Background: two tubular pieces of a robot arm are joined by a ring of screws in a shallow groove. Something has to cover those screws.

Requirements:
- The groove has a floor of Ø149, is 12.5 mm wide, and lies between edges of Ø150.
- In its floor are 24 countersunk M5 heads, sunk by 0.1 mm.
- The screws go in after the pieces are joined. The cover must then close over them, and uncover them again for service, without tools.
- It keeps out dust and splashes, and stands up to stray welding spatter.
- People touch the arm, so no hard edges.
- 1,800 a year.

A split clip would leave a gap for dust, so this is a closed ring that stretches. Its bore is Ø145, 4 mm under the groove's floor, and it therefore grips all round without glue, on a warm arm too. The grip is a stretch of 2.8%, and silicone grows by about 0.02% per degree more than aluminium, so it would take some 140 degrees of warming to free the ring, far more than a joint sees. With a bore of Ø148.4 the stretch would be only 0.4%, and a joint that warms by some 20 degrees would leave the ring slack and let dust in. The ring is slipped over one piece before the two are joined, and waits beside the groove. To pass the Ø150 edge it stretches by 3.4%, which fingers can do.

Silicone stands heat better than most rubbers, so a stray spark marks it but doesn't melt it. The ring is moulded to shape, as a strip cut and joined would have a weak spot at the joint.

The ring is moulded 12.7 mm wide, and stretching narrows it to the groove's full 12.5 mm, which leaves no slot beside it. Outside it is drawn at Ø147, but stretched over the groove's floor it comes to Ø151, 0.5 mm proud of the castings, and both outer edges have a 0.3 mm chamfer. The bore is plain: the screw heads lie below the floor in their middle, and where the floor curves away they stand only about 0.1 mm proud at two sides, which the soft ring takes up.

CAD program (CadQuery, mm):

```python
"""Shoulder band."""

import cadquery as cq

BAND_GROOVE, BAND_THICK, BAND_GRIP = 0.5, 1, 2  # the grip keeps the band tight on a warm joint
BAND_SPARE = 0.2  # width that the band loses when it is stretched into the groove


class Seam:
    def __init__(self, d, band):
        self.d, self.band = d, band
        self.groove_r = d / 2 - BAND_GROOVE


SHOULDER_SEAM = Seam(d=150, band=12.5)


def band_profile(seam):
    """As moulded, before it is stretched; measured from the groove's edge."""
    r, width = seam.groove_r - BAND_GRIP, seam.band + BAND_SPARE
    outer, chamfer = r + BAND_THICK, 0.3
    return (
        cq.Workplane("XZ")
        .moveTo(r, -width)
        .lineTo(outer - chamfer, -width)
        .lineTo(outer, -width + chamfer)
        .lineTo(outer, -chamfer)
        .lineTo(outer - chamfer, 0)
        .lineTo(r, 0)
        .close()
    )


seam = SHOULDER_SEAM

band = band_profile(seam).revolve(360, (0, 0, 0), (0, 1, 0))

result = band
```
